- Stops an encoder's body from turning while it follows the motor shaft it sits on. The encoder has its own small bearings.
- Datum: encoder's front face and shaft axis; plus is toward the motor.
- Encoder: 36.5 across. Two flat pads, 7 mm square, face outward at x = ±19.5, each with an M3 thread at -10.
- Motor's shield: four posts with M3 threads at x ±5.5, y ±25; their ends face rearward at -6.
- Room: a wall at +5; a 14 mm shaft end reaches +2; the chamber is 61 mm across.
- Movement: 0.05 mm of run-out and float at up to 7,500 rpm, and up to 0.35 mm of fitting error along the shaft.
- Any play or give in turning is an angle error. The side force on the encoder should stay under 5 N.
- 12,000 needed a year.

The arm must give in three directions and hold in one. A pin in a slot would do that, but with play. Thin leaves do it without any.

It is one piece of 0.3 mm stainless spring strip, 301, pierced, blanked and folded. A flat ring, 36 mm outside and 29 inside, lies between encoder and wall and clears the shaft. Four leaves bend rearward from it. The pair on the encoder's pads, 10 mm wide, gives in x. The pair to the posts, 17.6 mm wide, gives in y. The ring itself flexes along the shaft. In turning, the leaves are loaded in their own planes and stay stiff.

I estimate about 3 N on the encoder from 0.05 mm of run-out and float, still to be tested.

The wide leaves end in feet that turn outward and lie on the posts, with two screws each, so the driver reaches them from behind. Bends have a 1.2 mm inner radius, and the free corners are rounded by 2 mm.

CAD program (CadQuery, mm):

```python
"""Torque arm. A ring with two pairs of leaves bent along the shaft: one pair on the encoder gives in x, the other on the shield in y, the ring in z, and none in turning.

z = 0 is the ring's rear face, 2.7 from the encoder's front face; plus is toward the motor.
POST_END, ARM_AT and ARM_SCREW_AT count from the motor's flange face instead; there the encoder's front face is at -150.
"""

import cadquery as cq

POST_X = 5.5
POST_Y = 25
POST_END = -156
ARM_T, ARM_D, ARM_BORE, ARM_BEND, ARM_CORNER = 0.3, 36, 29, 1.2, 2
ARM_AT, ARM_LEG = -147.3, 19.5                  # the ring's rear face, and the legs' inner faces from the axis
SIDE_LEG_W, FOOT_LEG_W, ARM_EDGE = 10, 17.6, 3.3
ARM_SCREW_AT = -160
CLEARANCE = {3: 3.4, 4: 4.5}
POSTS = [(i * POST_X, j * POST_Y) for i, j in ((1, 1), (-1, 1), (-1, -1), (1, -1))]


def arm_ring():
    """The flat part of the torque arm, up to where its four legs begin to bend."""
    return (
        cq.Sketch()
        .circle(ARM_D / 2)
        .rect(2 * (ARM_LEG - ARM_BEND), SIDE_LEG_W)
        .rect(FOOT_LEG_W, 2 * (ARM_LEG - ARM_BEND))
        .circle(ARM_BORE / 2, mode="s")
    )


start = ARM_LEG - ARM_BEND
outer = ARM_BEND + ARM_T                        # radius on the outside of a bend
leg_end = ARM_SCREW_AT - ARM_AT - ARM_EDGE
foot = POST_END - ARM_AT - ARM_T
foot_end = POST_Y + ARM_EDGE

side_leg = (
    cq.Workplane("XZ")
    .moveTo(start - 1, 0)
    .lineTo(start, 0)
    .tangentArcPoint((ARM_BEND, -ARM_BEND))
    .lineTo(ARM_LEG, leg_end)
    .lineTo(ARM_LEG + ARM_T, leg_end)
    .lineTo(ARM_LEG + ARM_T, -ARM_BEND)
    .tangentArcPoint((-outer, outer))
    .lineTo(start - 1, ARM_T)
    .close()
    .extrude(SIDE_LEG_W / 2, both=True)
)

foot_leg = (
    cq.Workplane("YZ")
    .moveTo(start - 1, 0)
    .lineTo(start, 0)
    .tangentArcPoint((ARM_BEND, -ARM_BEND))
    .lineTo(ARM_LEG, foot + outer)
    .tangentArcPoint((outer, -outer))
    .lineTo(foot_end, foot)
    .lineTo(foot_end, foot + ARM_T)
    .lineTo(ARM_LEG + outer, foot + ARM_T)
    .tangentArcPoint((-ARM_BEND, ARM_BEND))
    .lineTo(ARM_LEG + ARM_T, -ARM_BEND)
    .tangentArcPoint((-outer, outer))
    .lineTo(start - 1, ARM_T)
    .close()
    .extrude(FOOT_LEG_W / 2, both=True)
)

post_holes = cq.Workplane("XY").pushPoints(POSTS).circle(CLEARANCE[3] / 2).extrude(ARM_D, both=True)
screw_holes = (
    cq.Workplane("YZ")
    .center(0, ARM_SCREW_AT - ARM_AT)
    .circle(CLEARANCE[3] / 2)
    .extrude(ARM_D, both=True)
)

arm = (
    cq.Workplane("XY")
    .placeSketch(arm_ring())
    .extrude(ARM_T)
    .union(side_leg)
    .union(side_leg.mirror("YZ"))
    .union(foot_leg)
    .union(foot_leg.mirror("XZ"))
    .edges("(|X and <Z) or (|Z and (<Y or >Y))")
    .fillet(ARM_CORNER)
    .cut(post_holes)
    .cut(screw_holes)
)

result = arm
```
